Two of these carry the current out of a toy's battery bay, one at each end of a row of three AAA cells.
- Measure from the bay wall's inner face (x 0, outward positive) and the bay's underside (z 0), in mm.
- The wall's top is at z 14, where it is 1.5 thick; it thickens outward to 1.8 at z 11.2 and below.
- The cell's axis is at z 6.9. At the plus end two ribs, 4 apart, let only its pip through.
- The way in from above is an opening at least 3.8 wide beside the wall.
- A fixed stop lies 0.9 above the wall's top.
- At the minus end a coil spring 3.8 across is soldered on, and presses with 3 to 5 N.
- A wire is soldered on outside the wall.
- Peak current is 1.35 A.
- It must go in by hand, without tools.
- Make 30,000 a year.

One strip can be contact, clip and solder tag. I stamp it from 0.15 mm stainless spring steel, nickel plated so that it solders and makes good contact. It is 3.6 mm wide, which leaves 0.2 mm to each rib.

The strip runs down the inner face to z 3.9, well past the pip, and lies flat on the wall, which backs it against the cell. It bends over the top and 2.8 mm down the outside. The gap between its legs is 1.6 mm: it slips over the 1.5 mm top and grips where the wall reaches 1.8 mm. The bends have a 0.6 mm inner radius and stay clear of the wall. The fixed stop then keeps the clip from climbing off.

From pip to wire is about 13 mm: 0.72 x 0.013 / (3.6 x 0.15) = 0.017 ohm, which loses 23 mV at 1.35 A. The outer leg has a 1.2 mm pilot hole.

CAD program (build123d, mm):

```python
"""End contact. Here x counts from the middle of the bay, so the wall's inner face is at x 24.3; z 0 is the bay's underside."""

import functools
import math
from build123d import *

SIDES = (1, -1)  # the strip's two faces
DRAFT = 0.5
BAY_X = 24.3
BAY_TOP = 14
BAY_END = 1.8
STRIP_T, STRIP_R, TONGUE_W, TONGUE_Z = 0.15, 0.6, 3.6, 3.9
CLIP_GRIP, CLIP_BACK, PILOT_HOLE_D = 0.1, 2.8, 1.2


def disc(d, at=(0, 0)):
    with BuildSketch() as sketch:
        with Locations(tuple(at)):
            Circle(d / 2)
    return sketch.sketch


def outline(points, radii=None):
    """A polygon; radii rounds the corners of these numbers."""
    with BuildSketch() as sketch:
        with BuildLine():
            Polyline(*points, close=True)
        make_face()
        for k, radius in (radii or {}).items():
            fillet(sketch.vertices().sort_by_distance((*points[k], 0))[0], radius)
    face = sketch.face()
    return Sketch([face if face.normal_at().Z > 0 else -face])


def prism(section, plane, start, end, taper=DRAFT, true_at=None):
    """The section on this plane from start to end; it narrows toward end by the draft, and has its size at start or at true_at."""
    face = (plane.offset(start) * section).face()
    way = plane.z_dir * math.copysign(1, end - start)
    with BuildPart() as part:
        extrude(face, amount=abs(end - start), dir=way)
        if taper:
            walls = part.faces().filter_by(lambda f: abs(f.normal_at().dot(way)) < 0.5)
            draft(walls, Plane(plane.offset(start if true_at is None else true_at).origin, z_dir=way), taper)
    return part.part


def sideways(section, start, end, taper=DRAFT):
    return prism(section, Plane.YZ, start, end, taper)


CLIP_IN, CLIP_OUT = BAY_X + CLIP_GRIP, BAY_X + BAY_END - CLIP_GRIP
CLIP_TOP = BAY_TOP + STRIP_R


def contact_path():
    """The strip's middle line in x and z: the corners from the clip's back over the wall to the tongue, which lies flat on the wall."""
    t = STRIP_T / 2
    return [(CLIP_OUT + t, BAY_TOP - CLIP_BACK), (CLIP_OUT + t, CLIP_TOP + t), (CLIP_IN - t, CLIP_TOP + t), (CLIP_IN - t, TONGUE_Z)]


def strip_section():
    """The strip's section, square at both ends."""
    path = [Vector(*p) for p in contact_path()]
    ways = [(b - a).normalized() for a, b in zip(path, path[1:])]
    normals = [w.rotate(Axis.Z, 90) for w in ways]
    mitres = [normals[0], *((a + b) / (1 + a.dot(b)) for a, b in zip(normals, normals[1:])), normals[-1]]
    points, radii = [], {}
    for side in SIDES:
        for k in list(range(len(path)))[::side]:
            if 0 < k < len(path) - 1:
                radii[len(points)] = STRIP_R + STRIP_T * (side * ways[k - 1].cross(ways[k]).Z < 0)
            points.append(tuple(path[k] + mitres[k] * side * STRIP_T / 2)[:2])
    return outline(points, radii)


@functools.cache
def make_end_contact():
    with BuildPart() as strip:
        extrude(Plane.XZ * strip_section(), amount=TONGUE_W / 2, both=True)
        add(sideways(disc(PILOT_HOLE_D, (0, BAY_TOP - CLIP_BACK / 2)), CLIP_OUT - 0.5, CLIP_OUT + 1, 0), mode=Mode.SUBTRACT)
    return strip.part


result = make_end_contact()
```
